Lower half of a laser pen's head, 27.8 across and 71 long, split on the axis; 50,000 a year. x runs forward from its rear, in mm.

It seats:
- barrel, 18.6 across, x 0–6
- collar, 20 across, wall 1.7, x 6–19; front notch 5 wide, 2 long
- round board, 20 × 1.2, x 19
- circuit board, 1.6 thick, top 1.2 below axis; 1.6 holes at x 33.5 and 46.3, y ±8
- laser flange, 12 × 1, x 55.1; notch underneath, 2 wide, 1.7 deep
- laser body, 8 across, x 49.6–61.1
- rubber band, 4.6 wide, x 50.5, on a 21.8 floor; its strap runs forward underneath

The upper half brings 2 × 3 pegs (x 52.4, y ±8), a rim tongue 0.8 deep, and snap loops (x 26.5, outer faces y ±10.6) with windows 5 wide, 1.3–3.5 below the split. Solvent cement on pegs and tongue then joins the halves for good.

Plugs need a 15 gap ahead of x 59.2. Loads: 10 N forward on the round board, 0.5 N m on the collar's notch, 0.15 N m on the laser flange's notch as the laser's nut is turned, 1 m falls. In a fall the shell stops the cells: the front one's shoulder, 13.5 across around a 5.1 contact, lies at x 16.8.

Collar, boards and laser drop in from above, so one ABS injection moulding can carry all the seats, drafted for a straight pull.

A ledge in front of the round board takes the cells' 10 N. A lug 4.9 wide and 1.8 thick fills the collar's notch. At 0.5 N m it sees 500 / 8.8 = 57 N on about 3 mm², or 19 MPa, which ABS carries. The lug reaches in to 4.5 from the axis, 0.35 ahead of the front cell's shoulder, to stop the cells in a fall. Alone it would yield at 40 × 4.9 × 1.8² / 6 / 3.3 = 32 N, while two 23 g cells, stopped within 1 mm after a 1 m fall, press with about 450 N. It therefore leans on the round board, 0.05 ahead of it; drop tests on the nose must show that lug and board hold.

Four posts support the circuit board; their 1.2 pins stand in its 1.6 holes. A rib enters the laser flange's notch and stops it turning, while the drafted slot leaves 0.1 to 0.2 on each side of the flange. At the nut's 0.15 N m the rib sees 150 / 5.5 = 27 N on about 0.9 mm², or 30 MPa, which ABS, yielding near 40, still carries.

The board's room has 2 mm walls. Two hollow horns with 1.2 walls flank the plug's gap and guard the port in a fall.

The barbs for the snap loops are only 0.3 high and ramped at 45°, so they strip off the mould's core without slides. A groove takes the band, and a flared channel its strap.

The model, in FreeCAD:

```python
"""Lower shell."""

import math
import FreeCAD as App
import Part
from FreeCAD import Vector

HEAD_LEN = 71
HEAD_R = 13.9
DRAFT = 1
SNUG = 0.05
PLAY = 0.2
PROFILE = [(0, 10.1), (3, 11.2), (8, 12.4), (16, 13.4), (29, HEAD_R), (44, 13.4), (56, 12.5), (64, 11.3), (HEAD_LEN, 9.4)]
WALL, HORN_WALL = 2, 1.2
NOTCH_AT, NOTCH_W, NOTCH_R = 59.2, 15, 6.5
BAND_AT = 50.5
BAND_W = 4.6
GROOVE_R = 10.9
ROOM_FROM, ROOM_TO, RIB = 21.5, 49.1, 1.3
PEG_AT, PEG_Y, PEG_D, PEG_L = 52.4, 8, 2, 3
SNAP_AT = 26.5
SNAP_Y = 10.6
BARB = 0.3
EYE_W = 5
EYE_Z = -3.5
LIP_IN = 1
LIP_H = 0.8
LIP_SPANS = [(9, 18.5), (31.5, 48.5)]
POSTS = [(x, y) for x in (33.5, 46.3) for y in (-8, 8)]
POST_D, PIN_D = 2.6, 1.2
DISC_AT = 19
DISC_D = 20
DISC_T = 1.2
BOARD_Z = -1.2
BOARD_T = 1.6
FLANGE_AT, FLANGE_D, FLANGE_T = 55.1, 12, 1
KEYWAY_W, KEYWAY_AT = 2, 5.3  # a notch under the flange takes the nut's torque
NUT_D = 8
NUT_BODY = 5
STEP_L = 0.6
ADJUSTER_D = 8
STRAP_W = 5.2
STRAP_ROOT = 11
BARREL_D = 18.6
NECK_L = 11
COLLAR_D = 20
COLLAR_L = 13
LUG_W, LUG_Z = 5, 4.5  # a lug of each shell keys the collar, and stops the cells in a fall
COLLAR_AT, LUG_L = DISC_AT - COLLAR_L, COLLAR_L - NECK_L
NUT_AT = FLANGE_AT + FLANGE_T
CAP_AT = NUT_AT + NUT_BODY + STEP_L
PEGS = [(PEG_AT, -PEG_Y), (PEG_AT, PEG_Y)]

ORIGIN = Vector(0, 0, 0)
X_AXIS = Vector(1, 0, 0)
Y_AXIS = Vector(0, 1, 0)
Z_AXIS = Vector(0, 0, 1)


def polygon(points):
    """A flat face with straight sides."""
    return Part.Face(Part.makePolygon(points + points[:1]))


def rectangle(x0, x1, y0, y1, z, radius):
    """The outline of a rectangle at height z, its corners rounded if radius is above 0."""
    if radius <= 0:
        return Part.makePolygon([Vector(x0, y0, z), Vector(x1, y0, z), Vector(x1, y1, z), Vector(x0, y1, z), Vector(x0, y0, z)])
    centres = [
        (x1 - radius, y1 - radius),
        (x0 + radius, y1 - radius),
        (x0 + radius, y0 + radius),
        (x1 - radius, y0 + radius),
    ]
    arcs = [
        Part.makeCircle(radius, Vector(x, y, z), Z_AXIS, 90 * i, 90 * i + 90)
        for i, (x, y) in enumerate(centres)
    ]
    edges = []
    for arc, following in zip(arcs, arcs[1:] + arcs[:1]):
        side = Part.makeLine(arc.valueAt(arc.LastParameter), following.valueAt(following.FirstParameter))
        edges += [arc, side]
    return Part.Wire(edges)


def drafted(x0, x1, y0, y1, z, height, draft, radius=0):
    """A block that starts at z and narrows by the draft angle along its height."""
    s = abs(height) * math.tan(math.radians(draft))
    start = rectangle(x0, x1, y0, y1, z, radius)
    end = rectangle(x0 + s, x1 - s, y0 + s, y1 - s, z + height, radius - s if radius else 0)
    return Part.makeLoft([start, end], True, True)


def half_plan(inset):
    """Half the head's outline, or one that lies inset within it."""
    side = [Vector(x, r - inset, 0) for x, r in PROFILE]
    curve = Part.BSplineCurve()
    curve.interpolate(side)
    end = Vector(HEAD_LEN, 0, 0)
    return Part.Face(Part.Wire([
        Part.makeLine(ORIGIN, side[0]),
        curve.toShape(),
        Part.makeLine(side[-1], end),
        Part.makeLine(end, ORIGIN),
    ]))


def spindle(inset=0.0):
    """The head's round form, or one that lies inset under it."""
    form = half_plan(inset).revolve(ORIGIN, X_AXIS, 360)
    return form.rotated(ORIGIN, X_AXIS, -90)


def rod(radius):
    """A cylinder on the head's axis."""
    return Part.makeCylinder(radius, HEAD_LEN, ORIGIN, X_AXIS).rotated(ORIGIN, X_AXIS, -90)


def notch(grow=0.0):
    """The room between the horns, above the parting."""
    half = NOTCH_W / 2 + grow
    return drafted(NOTCH_AT - grow, NOTCH_AT + 30 + grow, -half, half, -1, HEAD_R + 2, -DRAFT, NOTCH_R + grow)


def half_head():
    """The outside of a shell, solid: two horns and the band's groove."""
    groove = polygon([
        Vector(BAND_AT, GROOVE_R, 0),
        Vector(BAND_AT - 0.1, 15, 0),
        Vector(BAND_AT + BAND_W + 0.1, 15, 0),
        Vector(BAND_AT + BAND_W, GROOVE_R, 0),
    ]).revolve(ORIGIN, X_AXIS, 360)
    upper = Part.makeBox(3 * HEAD_LEN, 40, 20, Vector(-1.5 * HEAD_LEN, -20, 0))
    head = spindle().cut(notch()).common(upper)
    edges = [e for e in head.Edges if e.CenterOfMass.x > NOTCH_AT - 1 and e.CenterOfMass.z > 0.1]
    return head.makeFillet(0.6, edges).cut(groove)


def pocket(x0, x1, y0, y1):
    """A drafted pocket that rises from the parting."""
    return drafted(x0, x1, y0, y1, -1, HEAD_R + 1, DRAFT, 0.5)


def rounded(room, radius):
    """A room with the edges of its roof rounded."""
    roof = max(room.Faces, key=lambda f: f.CenterOfMass.z)
    return room.makeFillet(radius, [e for e in roof.Edges if e.CenterOfMass.z > 0])


def rib(x0, x1, width, z):
    """A drafted rib on the middle plane, from z out into the wall."""
    return drafted(x0, x1, -width / 2, width / 2, GROOVE_R - 0.4, z - GROOVE_R + 0.4, DRAFT / 2)


def flange_rib(z):
    """A rib across the slot of the laser's flange."""
    return rib(FLANGE_AT - 0.4, NUT_AT + 0.4, KEYWAY_W - 0.1, z)


def tongue(inset, thickness, play):
    """The strips along both rims, below the parting."""
    depth = LIP_H + play
    down = Vector(0, 0, -depth)
    rim = half_plan(inset).extrude(down).cut(half_plan(inset + thickness).extrude(down))
    spans = Part.makeCompound([
        Part.makeBox(x1 - x0 + 2 * play, 2 * HEAD_R, depth, Vector(x0 - play, -HEAD_R, -depth))
        for x0, x1 in LIP_SPANS
    ])
    strips = rim.common(spans)
    return Part.makeCompound([strips, strips.mirror(ORIGIN, Y_AXIS)])


def half_shell():
    """What both shells share: the board's room, the seats of barrel, collar, round board and laser, and hollow horns."""
    neck, collar, ledge, flange = BARREL_D / 2 + 0.15, COLLAR_D / 2 + SNUG, DISC_D / 2 - 1.4, FLANGE_D / 2 + PLAY
    shoulder, disc_to, cradle, nut = COLLAR_AT - SNUG, DISC_AT + DISC_T + SNUG, ADJUSTER_D / 2 + 0.6, NUT_D / 2 + 0.15
    hollow = [(COLLAR_AT + 3, collar), (COLLAR_AT + 4, collar + 0.35), (DISC_AT - 3.5, collar + 1), (DISC_AT - 3, collar)]  # keeps the wall even
    seats = [(-1, 0), (-1, neck), (shoulder, neck), (shoulder, collar), *hollow, (disc_to, collar), (disc_to, ledge), (ROOM_FROM + 1, ledge),
             (ROOM_FROM + 1, cradle), (FLANGE_AT, cradle), (FLANGE_AT, nut), (NOTCH_AT + 4, nut), (NOTCH_AT + 4, 0)]
    bore = polygon([Vector(x, 0, -r) for x, r in seats]).revolve(ORIGIN, X_AXIS, 360)
    horn = (
        pocket(BAND_AT + BAND_W + HORN_WALL, HEAD_LEN - 4, flange + 1, HEAD_R)
        .common(spindle(HORN_WALL))
        .cut(notch(HORN_WALL))
    )
    return (
        half_head()
        .cut(bore)
        .cut(rounded(pocket(ROOM_FROM, ROOM_TO, -HEAD_R, HEAD_R).common(spindle(WALL)), 0.8))
        .cut(rounded(pocket(ROOM_TO + RIB, FLANGE_AT - RIB, 2 - PEG_Y, PEG_Y - 2).common(rod(GROOVE_R - RIB)), 0.4))
        .cut(pocket(FLANGE_AT - PLAY, NUT_AT + PLAY, -flange, flange).common(rod(GROOVE_R - RIB)))
        .cut(horn)
        .cut(horn.mirror(ORIGIN, Y_AXIS))
        .fuse(rib(DISC_AT - LUG_L + 0.15, DISC_AT - SNUG, LUG_W - 2 * SNUG, LUG_Z))
    )


def make_lower_shell():
    socket = (PEG_D + PLAY) / 2
    board = BOARD_Z - BOARD_T
    flare = 10 * math.tan(math.radians(DRAFT / 2))
    # the board's posts
    posts = [
        Part.makeCone(POST_D / 2, POST_D / 2 + flare, 10, Vector(x, y, board), Vector(0, 0, -1))
        for x, y in POSTS
    ]
    pins = [Part.makeCylinder(PIN_D / 2, BOARD_T - 0.1, Vector(x, y, board)) for x, y in POSTS]
    # pads behind the barbs
    pads = [
        drafted(SNAP_AT - EYE_W / 2 - flare, SNAP_AT + EYE_W / 2 + flare, y - 2 - flare, y + 2 + flare, -10, 10, DRAFT / 2)
        for y in (SNAP_Y + 2, -SNAP_Y - 2)
    ]
    # barbs, low and ramped at 45 degrees so that they strip off the core
    barb_w = EYE_W - 0.6
    barb_x = SNAP_AT - barb_w / 2
    barb = polygon([
        Vector(barb_x, SNAP_Y + 0.2, EYE_Z - 0.2),
        Vector(barb_x, SNAP_Y - BARB, EYE_Z + BARB),
        Vector(barb_x, SNAP_Y - BARB, EYE_Z + 0.7),
        Vector(barb_x, SNAP_Y + 0.2, EYE_Z + 2),
    ]).extrude(Vector(barb_w, 0, 0))
    inner = (
        Part.makeCompound(posts + pads)
        .common(rod(HEAD_R - WALL + 0.3))
        .fuse(pins + [barb, barb.mirror(ORIGIN, Y_AXIS)])
    )
    depth = PEG_L + 0.5
    sockets = [
        Part.makeCone(socket, socket - depth * math.tan(math.radians(DRAFT)), depth, Vector(x, y, 0), Vector(0, 0, -1))
        for x, y in PEGS
    ]
    return (
        half_shell()
        .fuse(flange_rib(KEYWAY_AT - 0.3))
        .rotated(ORIGIN, X_AXIS, 180)
        .fuse(inner)
        .cut(Part.makeCompound(sockets))
        .cut(strap_root(PLAY).cut(rod(GROOVE_R)))
        .cut(tongue(LIP_IN - SNUG, 2 * WALL, PLAY))
        .removeSplitter()
    )


def strap_root(play):
    """The flare from band to strap, as a prism; with play, its channel under the nose."""
    x0, x1 = BAND_AT + BAND_W - 0.5, CAP_AT
    return polygon([
        Vector(x0, -STRAP_ROOT / 2 - play, -8),
        Vector(x1, -STRAP_W / 2 - 0.2 - play, -8),
        Vector(x1, STRAP_W / 2 + 0.2 + play, -8),
        Vector(x0, STRAP_ROOT / 2 + play, -8),
    ]).extrude(Vector(0, 0, -8))


result = make_lower_shell()
Part.show(result)
```
